This plate is the backbone of a robot's vertical slide. Datum: its face on the guide blocks x 0, the front plate's front y 0, the slide's lower edge z 0.

On the x 0 face: guide blocks at y −77/82, z 23.4/98.4, M5 threads 7.5 deep on 32 × 32; gearbox at y −60, z 221, pilot 68, four M6 on an 80 circle; belt anchor, M6, y −82/−52, z 143; cable shelf, M5 screws from its side, y 80/106, z 278/305.

On the other face: two roller pins at y 6, z 163.2/278.8, pilot 16, M8; front plate, 15 thick, M6 at y 7.5, z 18/61/120/317, with standing 6 mm dowels at z 40/90. An M8 switch passes through at y −102, z 61.

The belt pulls the gearbox shaft with 1.07 kN. The arm's swing brings 240 N m about x. 150 a year.

Gearbox, rollers and guides must keep their places to one another, so I put all their seats in a single plate of 6061-T6, milled 12 mm thick. Aluminium keeps the moving slide light.

The 12 mm suits the screws. Counterbores 6 mm deep sink the block screws, so an M5 × 12 enters its block by 6 mm. The rollers' pilots go 3 mm deep and leave 9 mm under them. The gearbox's seat is bored right through at 68 mm.

The plate spans y −112 to 120 and z 0 to 325. The swinging arm's 240 N m reaches the blocks over 159 mm, about 0.75 kN each. Above the gearbox the corner at y −112 carries nothing, so it is cut away on a 52 mm radius about the shaft. That leaves 18 mm of metal round the bore.

The part in CadQuery (millimetres):

```python
"""Side plate."""

import math
import cadquery as cq

CLEAR = {5: 5.5, 6: 6.6, 8: 9}
COUNTERBORE = {5: 9.5, 6: 11}
LEAD_IN = 0.5
DOWEL = 6
BLOCK_H = 28
GUIDE_20_HOLES = (32, 32)
BIG_GEAR_SPIGOT, BIG_GEAR_CIRCLE = 68, 80
T10_PITCH, T10_TEETH, T10_BACK, T10_LAND = 10, 20, 1, 1
T10_LEAD = T10_PITCH * T10_TEETH  # travel for one turn of the pulley
T10_R = T10_LEAD / (2 * math.pi)
TUBE_H = 114.3
SKIM = 0.5
ARM_H = TUBE_H - SKIM
Y_RAIL_SPAN = 75
Y_RAIL_ZS = [(ARM_H + s * Y_RAIL_SPAN) / 2 for s in (-1, 1)]
SLIDE_DROP = 4
SLIDE_H = 325
SIDE_T = 12
SIDE_Y = (-112, 120)
FRONT_T = 15
Y_BLOCK_YS = (-77, 82)
Z_PULLEY_AT = (-60, 221)
COLUMN_Y = FRONT_T + BLOCK_H
ANCHOR_T = 10
Z_BELT_BACK = COLUMN_Y - ANCHOR_T - T10_LAND - T10_BACK
CORNER_SCREWS, CORNER_DOWELS = (18, 61, 120, 317), (40, 90)
Y_ANCHOR_SCREWS = [(-82, 143), (-52, 143)]
Y_SENSOR_AT = (-102, 61)
COVER_DEEP = 40
SHELF_SCREWS = [(y, z) for y in (80, 106) for z in (278, 305)]
Z_ROLLER_D, Z_ROLLER_PILOT, Z_ROLLER_SCREW = 50, 16, 8
Z_ROLLERS = [(Z_BELT_BACK - Z_ROLLER_D / 2, Z_PULLEY_AT[1] + s * (T10_R + T10_BACK + Z_ROLLER_D / 2)) for s in (-1, 1)]


def grid(mid, along, across):
    return [(mid[0] + a, mid[1] + b) for a in (-along / 2, along / 2) for b in (-across / 2, across / 2)]


def bolt_circle(mid, d):
    return grid(mid, d / math.sqrt(2), d / math.sqrt(2))


def drill(body, points, d, depth=SIDE_T):
    return body.pushPoints(points).circle(d / 2).cutBlind(depth)


def counterbore(body, points, screw, sink):
    return drill(drill(body, points, COUNTERBORE[screw], sink), points, CLEAR[screw])


def bore(body, points, d, depth, face, lead_in=LEAD_IN):
    """An H7 seat with its lead-in."""
    rims = drill(body, points, d, depth).faces(face).edges("%CIRCLE")
    return rims.filter(lambda e: abs(e.radius() - d / 2) < 1e-6).chamfer(lead_in)


Y_BLOCKS = [(y, z + SLIDE_DROP) for y in Y_BLOCK_YS for z in Y_RAIL_ZS]
Y_BLOCK_HOLES = [p for mid in Y_BLOCKS for p in grid(mid, *GUIDE_20_HOLES)]

shoulder = Z_PULLEY_AT[1] + 52
corners = [  # y, z, radius
    (SIDE_Y[0], 0, 2),
    (SIDE_Y[1], 0, 2),
    (SIDE_Y[1], SLIDE_H, 2),
    (-COVER_DEEP - 2, SLIDE_H, 6),
    (-COVER_DEEP - 2, shoulder, 12),
    (SIDE_Y[0], shoulder, 52),
]
plate = (
    cq.Workplane("YZ", origin=(-SIDE_T, 0, 0))
    .polyline([(y, z) for y, z, _ in corners])
    .close()
    .extrude(SIDE_T)
)
for y, z, radius in corners:
    plate = plate.edges(cq.selectors.NearestToPointSelector((-SIDE_T / 2, y, z))).fillet(radius)

plate = bore(plate, [Z_PULLEY_AT], BIG_GEAR_SPIGOT, SIDE_T, ">X")
plate = bore(plate, Z_ROLLERS, Z_ROLLER_PILOT, 3, "<X")
plate = counterbore(plate, Y_BLOCK_HOLES, 5, 6)
plate = counterbore(plate, Y_ANCHOR_SCREWS, 6, 6)
plate = drill(plate, bolt_circle(Z_PULLEY_AT, BIG_GEAR_CIRCLE) + [(FRONT_T / 2, z) for z in CORNER_SCREWS], CLEAR[6])
plate = drill(plate, Z_ROLLERS, CLEAR[Z_ROLLER_SCREW])
plate = bore(plate, [(FRONT_T / 2, z) for z in CORNER_DOWELS], DOWEL + 0.02, SIDE_T, "<X", lead_in=0.3)
plate = drill(plate, [Y_SENSOR_AT], 8.5)
plate = drill(plate, SHELF_SCREWS, 5)

result = plate
```
